- Passes the torque of a servo, 2.5 N m at stall, to the turntable of a small robot arm. A separate large bearing guides the turntable.
- The two axes can lie 0.6 mm apart, and heights vary by some tenths. The side force on the servo should stay under 10 N.
- Datum: centre of the servo horn's face.
- Horn: 22 mm across, eight M2 threads on a 16 mm circle from 0°, and a hub of 8 mm diameter, 1.9 mm high.
- Turntable: its underside is 8 mm above the datum, with six M3 clearance holes on a 62 mm circle from 30°.
- Leads pass outside; stay within 75 mm diameter.
- Turning range ±150°, reversing often.
- 250 a year.

The piece must be stiff in rotation and soft in every other direction. One sheet with cut blades does both, with no play and no loose parts.

Two blades, 1 mm wide and 28 mm free, join hub to frame. Two more, 34.8 mm free and at right angles, join frame to rim. By 2 × 12EI/L³ they give about 10 and 5 N/mm, so 0.6 mm of offset costs at most 6 N. They also bend out of plane to take up height.

Torque loads them lengthwise: 2.5 N m / 24.2 mm = 103 N on 1.52 mm², or 68 MPa. An offset of 0.6 mm adds 3Etδ/L² = 165 MPa. I choose 7075-T6, 1.52 mm thick, for its strength under reversing load. Laser cutting makes the 1.2 mm slits, and 0.5 mm radii ease the blade roots.

Together the two stresses make 233 MPa. That is under half the yield strength of 503 MPa, but above the 159 MPa that polished 7075-T6 bears for 5 × 10⁸ reversals, and laser-cut edges bear less. So at the full 0.6 mm the blades last only a limited number of swings. How many is open: run a disc at that offset, reversing under load, before the first batch.

The 8.2 mm bore centres on the horn's hub. Six 4.2 mm holes take pressed-in standoffs, with their centres at least 6 mm from any edge. The standoffs must be the hardened 400-series stainless kind, as plain ones don't clinch in 7075-T6. The disc is 74 mm across.

The part in FreeCAD (millimetres):

```python
"""Drive disc. A flexure coupling, piloted on the yaw horn's hub. Two pairs of blades pass the torque to the rim and give way in x, y and z,
so that the turntable bearing alone guides the axis."""

import math
import FreeCAD as App
import Part
from FreeCAD import Vector

PILOT_PLAY = 0.2
CLEAR = {2: 2.2, 2.5: 2.7, 3: 3.4}
MEDIUM = dict(circle=16, bearing=(8, 12, 2.5))
DRIVE_R = 31
DRIVE_D, DRIVE_T, DRIVE_WINDOW, STANDOFF_D = 74, 1.52, (41, 49), 4.2
FLEX_BLADE, FLEX_SLIT, FLEX_BAR, FLEX_FOOT, FLEX_HUB, FLEX_R = 1, 1.2, 5, 3, 10.4, 0.5


def ring(radius, count, start=0):
    angles = [math.radians(start + k * 360 / count) for k in range(count)]
    return [(radius * math.cos(a), radius * math.sin(a)) for a in angles]


def path(*points):
    return Part.makePolygon([Vector(x, y, 0) for x, y in points])


def slit(wire):
    """The cutter for one slit, its corners rounded."""
    cutter = Part.Face(wire).extrude(Vector(0, 0, DRIVE_T))
    corners = [e for e in cutter.Edges if e.BoundBox.ZLength > DRIVE_T / 2
               and math.hypot(e.CenterOfMass.x, e.CenterOfMass.y) > FLEX_HUB + 1]
    return cutter.makeFillet(FLEX_R, corners)


def hole(diameter, x=0, y=0):
    return Part.makeCylinder(diameter / 2, DRIVE_T, Vector(x, y, 0))


DRIVE_SCREWS = ring(DRIVE_R, 6, 30)
YAW_HORN = ring(MEDIUM["circle"] / 2, 8)

window_x, window_y = DRIVE_WINDOW[0] / 2, DRIVE_WINDOW[1] / 2
frame_x, frame_y = window_x - FLEX_SLIT, window_y - 2 * FLEX_SLIT - FLEX_BLADE
inner_x, inner_y = FLEX_HUB + 2 * FLEX_SLIT + FLEX_BLADE, frame_y - FLEX_BAR

# from the hub to the frame
blade_x = inner_x - FLEX_SLIT
slot_x = blade_x - FLEX_BLADE
foot_y = FLEX_SLIT - inner_y
foot_top = foot_y + FLEX_FOOT
around_hub = path((FLEX_HUB, 0), (FLEX_HUB, foot_top), (slot_x, foot_top), (slot_x, inner_y),
                  (-slot_x, inner_y), (-slot_x, foot_top), (-FLEX_HUB, foot_top), (-FLEX_HUB, 0))
hub_arc = Part.Arc(Vector(-FLEX_HUB, 0, 0), Vector(0, FLEX_HUB, 0), Vector(FLEX_HUB, 0, 0)).toShape()
around_blades = path((-blade_x, inner_y), (-inner_x, inner_y), (-inner_x, -inner_y), (inner_x, -inner_y),
                     (inner_x, inner_y), (blade_x, inner_y), (blade_x, foot_y), (-blade_x, foot_y),
                     (-blade_x, inner_y))

# from the frame to the rim
bar_x = FLEX_BAR - frame_x
slot_y = frame_y + FLEX_SLIT
blade_y = slot_y + FLEX_BLADE
around_frame = path((bar_x, -slot_y), (window_x, -slot_y), (window_x, slot_y), (bar_x, slot_y),
                    (bar_x, frame_y), (frame_x, frame_y), (frame_x, -frame_y), (bar_x, -frame_y),
                    (bar_x, -slot_y))
inside_rim = path((window_x, blade_y), (window_x, window_y), (-window_x, window_y), (-window_x, -window_y),
                  (window_x, -window_y), (window_x, -blade_y), (-frame_x, -blade_y), (-frame_x, blade_y),
                  (window_x, blade_y))

cutters = [slit(Part.Wire(around_hub.Edges + [hub_arc])), slit(around_blades), slit(around_frame), slit(inside_rim)]
cutters.append(hole(MEDIUM["bearing"][0] + PILOT_PLAY))
cutters += [hole(CLEAR[2], x, y) for x, y in YAW_HORN]
cutters += [hole(STANDOFF_D, x, y) for x, y in DRIVE_SCREWS]

disc = Part.makeCylinder(DRIVE_D / 2, DRIVE_T)
for cutter in cutters:
    disc = disc.cut(cutter)

result = disc
Part.show(result)
```
